We need the fixed core of a small brushless motor that drives a drone's propeller directly. It holds the bearings and the wound stator, and bolts to a flat nylon pad.

All heights are from the pad:
- Two ball bearings, 4 x 9 x 4 mm: one flush with the pad, one with its top at 19.9 mm. The shaft pulls the lower one upward.
- Stator: bore 11 mm, from 6 to 19 mm; its coils begin at 4.6 mm and leave 13.2 mm free across the middle.
- The spinning ring outside, 28 mm across, begins at 4.5 mm.
- Four M3 screws from below, reaching 4 mm in: two at 8 mm radius (135° and 315°), two at 9.5 mm (45° and 225°).
- The pad's centring rim has a 28.1 mm bore. It has 5 mm air holes at 9.8 mm radius, at 0°, 90° and 270°. Three 2.6 mm leads leave at 180°.

Thrust is 10 N and torque 0.155 N m. The air is dusty and dry. Make 72 a year.

Nearly everything here is round about one axis, so it is turned from bar, then drilled, tapped and notched from below. Aluminium 6061 is light and carries heat from the stator to the flange.

The bearing seats are 8.995 mm, a light press on the outer rings. Between them the bore narrows to 8 mm and leaves a 0.5 mm shoulder at each. The lower bearing goes in from below, so the propeller's pull seats it against metal instead of loading the press fit. The tube is 10.96 mm outside, which leaves 0.02 mm all round for the stator's adhesive and a wall of about 1 mm at the seats.

A 12.4 mm step stops the stator at 6 mm. The flange is 27.6 mm across and 4 mm thick: it drops into the rim, gives the screws their full 4 mm of thread, and clears the spinning ring by 0.5 mm. Three 5 mm vents continue the air holes, and a 9 mm notch lets the leads out.

The part in CadQuery (millimetres):

```python
"""Motor base."""

from math import cos, radians, sin
import cadquery as cq

BASE_D, BASE_T, STEP_D, STEP_Z, TUBE_D, TUBE_Z = 27.6, 4, 12.4, 6, 11, 19.9
BEARING_D = 9
BEARING_W = 4
TUBE_BORE = 8
BEARING_SEAT = BEARING_D - 0.005
MOTOR_HOLES = ((8, 135), (9.5, 225), (8, 315), (9.5, 45))  # M3 in pairs 16 and 19 apart
VENT_D, VENT_R, VENT_ANGLES, NOTCH_W, NOTCH_X = 5, 9.8, (0, 90, 270), 9, -11
BOND = 0.04
LEAD_IN = 0.3


def polar(r, angle):
    return r * cos(radians(angle)), r * sin(radians(angle))


r, seat, bore, tube = BASE_D / 2, BEARING_SEAT / 2, TUBE_BORE / 2, (TUBE_D - BOND) / 2
base = (
    cq.Workplane("XZ")
    .polyline([
        (seat + LEAD_IN, 0), (r - LEAD_IN, 0), (r, LEAD_IN), (r, BASE_T - LEAD_IN), (r - LEAD_IN, BASE_T), (STEP_D / 2, BASE_T), (STEP_D / 2, STEP_Z),
        (tube, STEP_Z), (tube, TUBE_Z - LEAD_IN), (tube - LEAD_IN, TUBE_Z), (seat + LEAD_IN, TUBE_Z), (seat, TUBE_Z - LEAD_IN), (seat, TUBE_Z - BEARING_W),
        (bore, TUBE_Z - BEARING_W), (bore, BEARING_W), (seat, BEARING_W), (seat, LEAD_IN),
    ])
    .close()
    .revolve(360, (0, 0), (0, 1))
)
openings = (
    cq.Workplane("XY")
    .pushPoints([polar(*h) for h in MOTOR_HOLES])
    .circle(3 / 2)
    .pushPoints([polar(VENT_R, a) for a in VENT_ANGLES])
    .circle(VENT_D / 2)
    .pushPoints([(-r, 0)])
    .slot2D(2 * (NOTCH_X + r) + NOTCH_W, NOTCH_W)
    .extrude(BASE_T)
)

result = base.cut(openings)
```
